Top of a robot's lifting pedestal. It ties the column tops together and carries the sheet skin. Datum: the robot's main axis, x to the rear; heights from the column tops.

- M6 threads in the tops of the four columns: (−70, 0), (50, −64), (−12.5, 20), (27.5, 20), (71, 62). Screws are M6 × 16; threads are 14 mm deep.
- A ram with its rail slides through: x −20 to 47, y 29 to 63.
- A 16 mm square rack slides through at (0, 0).
- Skin, in two halves that part at y 0, with inside bends of radius 3; inner faces: x −100.5 and 88.5, y ±76.5. It seats on the first and on both sides; the other leg needs play for paint and bends. M3 screws at height 5: on x −100.5 at y ±31, on both sides at x 78.
- Moving screw tips come down to height 23; keep 10 mm free.
- Load: steadies the columns when a crash puts 250 N m through the lift.
- 300 a year, dry hall.

Four columns, two moving bars and a skin meet in this piece, so a flat milled plate of 6061-T6, painted black, does it all. At 10 mm thick it leaves 13 mm below the lowest screw tips and gives the M3 edge threads a middle line at the required height.

The outline is 188.2 × 153 mm. That touches the skin on three sides and leaves 0.8 mm at the fourth.

The column screws sink 6.2 mm, so their 6 mm heads stay below the surface. The 3.8 mm left under each head puts 12.2 mm of screw into the column.

The ram's opening is 70 × 37 mm, 1.5 mm clear along each side. Its corners are rounded 3.2 mm, which leaves 0.8 mm at the ram's square corners. The rack's corners reach 11.3 mm from its centre, so a drilled 28 mm hole clears them by 2.7 mm and is cheaper than a square one. Two more 20 mm holes go through. The top edges are broken 0.3 mm.

The model, in build123d:

```python
"""Pedestal deck. z = 0 lies 46 above the column tops, so the plate runs from z -46 to -36; x and y count from the robot's main axis."""

from build123d import *

DOWN = (Align.CENTER, Align.CENTER, Align.MAX)
CUT = Mode.SUBTRACT
LEAD = 0.3  # chamfer of the top edges
PITCH = {2: 0.4, 2.5: 0.45, 3: 0.5, 4: 0.7, 5: 0.8, 6: 1, 8: 1.25}
CLEAR = {2: 2.4, 2.5: 2.9, 3: 3.4, 4: 4.5, 5: 5.5, 6: 6.6, 8: 9}
SINK = {2: 4.4, 2.5: 5, 3: 6.2, 4: 7.5, 5: 10, 6: 11, 8: 14}
BASE_HEIGHT = 250  # above the bench plate
PLATE_T = 10
PLATE_GAP = 26
BOX_X = (-102, 90)
BOX_W = 156
COVER_T = 1.5
COVER_R = 3
COVER_PLAY = 0.8
DECK_X, DECK_W = (BOX_X[0] + COVER_T, BOX_X[1] - COVER_T - COVER_PLAY), BOX_W - 2 * COVER_T
DECK_TOP, DECK_T = -PLATE_T - PLATE_GAP, 10
SOLE_T = 6
PLINTH_T = 14
PLINTH_TOP = SOLE_T + PLINTH_T - BASE_HEIGHT
COVER_SCREW_Y, COVER_SCREW_Z = 31, (DECK_TOP - DECK_T / 2, PLINTH_TOP - 4)
COVER_SCREW_X = 78  # on the skin's two sides
DECK_HOLES = [(-55, 54, 20), (-36, 31, 20), (0, 0, 28)]
PILLARS = [(-70, 0), (50, -64)]
COLUMN_SCREW = 6
COLUMN_SINK = 6.2
SPINE_X, SPINE_Y, SPINE_T, SPINE_SCREWS = (-50, 65), 14, 12, (-12.5, 27.5)
GUIDE_T = 12
GUIDE_SCREW_Y = 62
RAM_T = 45
RAM_Y = (29, 63)
RAM_ROOM = 1.5


class RAIL:
    """Profile rail 25 with one preloaded carriage."""
    length, wide, high, waist, pitch, screw, screw_l, hole, head, sink = 200, 23, 22, 16.6, 60, 6, 25, 7, 11, 9
    top, gap, carriage_w, carriage_l, block_l, screw_pitch, thread = 40, 5.5, 48, 84, 58, 35, 8
    z, carriage_z = -120, -92  # their middles


RAIL.x, RAIL.y = SPINE_X[1] - RAIL.top, SPINE_Y + SPINE_T + RAIL.carriage_w / 2  # the carriage's side lies against the spine


def from_above(spots, z):
    return [Pos(x, y, z) for x, y in spots]


def facing(points, normal):
    return [Plane(point, z_dir=normal).location for point in points]


def drill(places, d, depth):
    with Locations(*places):
        Cylinder(d / 2, depth, align=DOWN, mode=CUT)


def core_depth(m, depth):
    return depth + 2 * PITCH[m]


def tap(places, m, depth):
    """Blind thread, with the tap drill two pitches deeper."""
    drill(places, m, depth)
    drill(places, m - PITCH[m], core_depth(m, depth))


def counterbore(places, m, through, sink):
    drill(places, CLEAR[m], through)
    drill(places, SINK[m], sink)


def raise_(sketch, low, high, mode=Mode.ADD):
    extrude(Pos(0, 0, low) * sketch, amount=high - low, dir=(0, 0, 1), mode=mode)


def rectangle(x, y, r=0):
    with BuildSketch() as outline:
        with Locations((sum(x) / 2, sum(y) / 2)):
            RectangleRounded(x[1] - x[0], y[1] - y[0], r) if r else Rectangle(x[1] - x[0], y[1] - y[0])
    return outline.sketch


def both(width):
    return (-width / 2, width / 2)


COLUMN_SCREWS = PILLARS + [(x, SPINE_Y + SPINE_T / 2) for x in SPINE_SCREWS] + [(SPINE_X[1] + GUIDE_T / 2, GUIDE_SCREW_Y)]
COVER_THREAD = 8


def deck_outline():
    return rectangle(DECK_X, both(DECK_W), COVER_R + 0.5)


def cover_screws(z, inside=COVER_T):
    legs = facing([(BOX_X[0] + inside, s * COVER_SCREW_Y, z) for s in (-1, 1)], (-1, 0, 0))
    return legs + [p for s in (-1, 1) for p in facing([(COVER_SCREW_X, s * (BOX_W / 2 - inside), z)], (0, s, 0))]


def ram_way():
    return rectangle((RAIL.x - RAM_T - RAM_ROOM, RAIL.x + RAIL.high + RAM_ROOM), (RAM_Y[0] - RAM_ROOM, RAM_Y[1] + RAM_ROOM), 3.2)


with BuildPart() as deck:
    raise_(deck_outline(), DECK_TOP - DECK_T, DECK_TOP)
    for x, y, d in DECK_HOLES:
        drill(from_above([(x, y)], DECK_TOP), d, DECK_T)
    raise_(ram_way(), DECK_TOP - DECK_T, DECK_TOP, CUT)
    counterbore(from_above(COLUMN_SCREWS, DECK_TOP), COLUMN_SCREW, DECK_T, COLUMN_SINK)
    chamfer(deck.faces().sort_by(Axis.Z)[-1].edges(), LEAD)
    tap(cover_screws(COVER_SCREW_Z[0]), 3, COVER_THREAD)

result = deck.part
```
